- Ends a robot's upper arm tube and plugs it into the elbow housing.
- Datum: the face of the housing's socket; the tube lies above it.
- Tube: 110 mm outside, bored to 104.8 mm for 41 mm from its end, which stands 3 mm above the datum. Pins of 3 mm cross its wall at 120° and 240°, 23 mm above the datum.
- Socket: bore 96 mm, 14 mm deep, in a neck of 110 mm outside diameter. Eight radial M4 screws at 7 mm depth, the first at 22.5°. A 3.03 mm slot at 0° clocks the joint by a pin that stands 2 mm proud.
- The arm's wiring, with plugs on, goes through the middle and needs 40 mm.
- The elbow's peak torque, 150 N·m, acts on it as bending. When the upper arm stands upright, the base joint's peak torque, up to 330 N·m, acts on it as twist.
- Dust and spatter outside.
- 50 a year.

The socket is smaller than the tube's bore, and that sets the shape. The plug's outside, 95.95 mm, is less than the inside of the 4 mm glued sleeve, 96.7 mm. If the bore were simply stepped, only the 3 mm collar would join the two. So the bore tapers from 96.7 to 82 mm over 7 mm, which leaves a cone of metal between them.

The collar is 110 mm across, flush with tube and housing, and stops the tube at its place. The sleeve is 40 mm long and 0.1 mm under the tube's bore for the glue. The bond sees about 0.5 MPa at 330 N·m of twist, and 0.4 MPa at 150 N·m of bending. Two pressed pins hold the angle while it cures and lock it afterwards.

A 7 mm plug wall gives the M4 threads 1.7 diameters; each screw takes about 860 N in twist. The part is turned from thick 6061-T6 tube, drilled in one jig, and left bare.

CAD program (FreeCAD, mm):

```python
"""Upper arm nipple."""

import math
import FreeCAD as App
import Part
from FreeCAD import Vector

UPPER_TUBE = (110, 3)
COLLAR = 3
TUBE_LAP = 40
TUBE_SKIM, TUBE_PINS = 0.8, (120, 240)  # what is bored out of a tube's ends, and the angles of its pins
KEY_D = 3
KEY_L = 8
KEY_FIT = 0.03


class Socket:
    """A plug and socket between two links: its diameter and depth, and its radial screws."""

    def __init__(self, d, depth, screw, count):
        self.d = d
        self.depth = depth
        self.screw = screw
        self.count = count
        self.at = depth / 2


TUBE_SOCKET = Socket(96, 14, 4, 8)


def facing(r, z, angle):
    """A point on a cylinder, and the direction outward from it."""
    a = math.radians(angle)
    way = Vector(math.cos(a), math.sin(a), 0)
    return way * r + Vector(0, 0, z), way


def radial(r, z, count):
    """Places round a cylinder, looking outward."""
    return [facing(r, z, (180 + 360 * k) / count) for k in range(count)]


def holes(spots, d, depth):
    """Holes from each place inward."""
    return [Part.makeCylinder(d / 2, depth + 0.5, point + way * 0.5, way * -1) for point, way in spots]


def turned(profile):
    """A closed profile of (radius, z), revolved about z."""
    points = [Vector(r, 0, z) for r, z in profile]
    face = Part.Face(Part.makePolygon(points + points[:1]))
    return face.revolve(Vector(0, 0, 0), Vector(0, 0, 1), 360)


def plug_profile(k, bore):
    """The end of a plug, from its bore outward; it is 0.05 under its socket."""
    r, end = (k.d - 0.05) / 2, 1 - k.depth
    return [(bore / 2, end), (r - 0.5, end), (r, end + 0.5), (r, 0)]


def plug_bore(k):
    return k.d - 3.5 * k.screw


def plug_holes(k):
    wall = (k.d - plug_bore(k)) / 2
    screws = holes(radial(k.d / 2, -k.at, k.count), k.screw, wall + 1)
    key = holes([facing(k.d / 2, -k.at, 0)], KEY_D - KEY_FIT, wall + 1)
    return screws + key


def tube_seat(tube):
    return tube[0] - 2 * tube[1] + TUBE_SKIM


def tube_pins(tube, z):
    """Two pins clock a tube's end on its nipple and lock the bond; z is the lower end of their lap."""
    return [facing(tube[0] / 2, z + TUBE_LAP / 2, angle) for angle in TUBE_PINS]


def nipple_profile(k, tube, collar, collar_r):
    """A plug at one end; at the other it is bonded into an arm tube, up to its collar."""
    r, top, bore = (tube_seat(tube) - 0.1) / 2, collar + TUBE_LAP, plug_bore(k) / 2
    inside = [(r - 4, 10), (bore, 3)]
    return [*plug_profile(k, 2 * bore), (collar_r, 0), (collar_r, collar), (r, collar), (r, top - 1), (r - 1, top), (r - 4, top), *inside]


def nipple(k, tube, collar, collar_r):
    piece = turned(nipple_profile(k, tube, collar, collar_r))
    pins = holes(tube_pins(tube, collar), KEY_D - KEY_FIT, KEY_L + 1)
    return piece.cut(plug_holes(k) + pins).removeSplitter()


UPPER_NIPPLE = (TUBE_SOCKET, UPPER_TUBE, COLLAR, UPPER_TUBE[0] / 2)

result = nipple(*UPPER_NIPPLE)
Part.show(result)
```
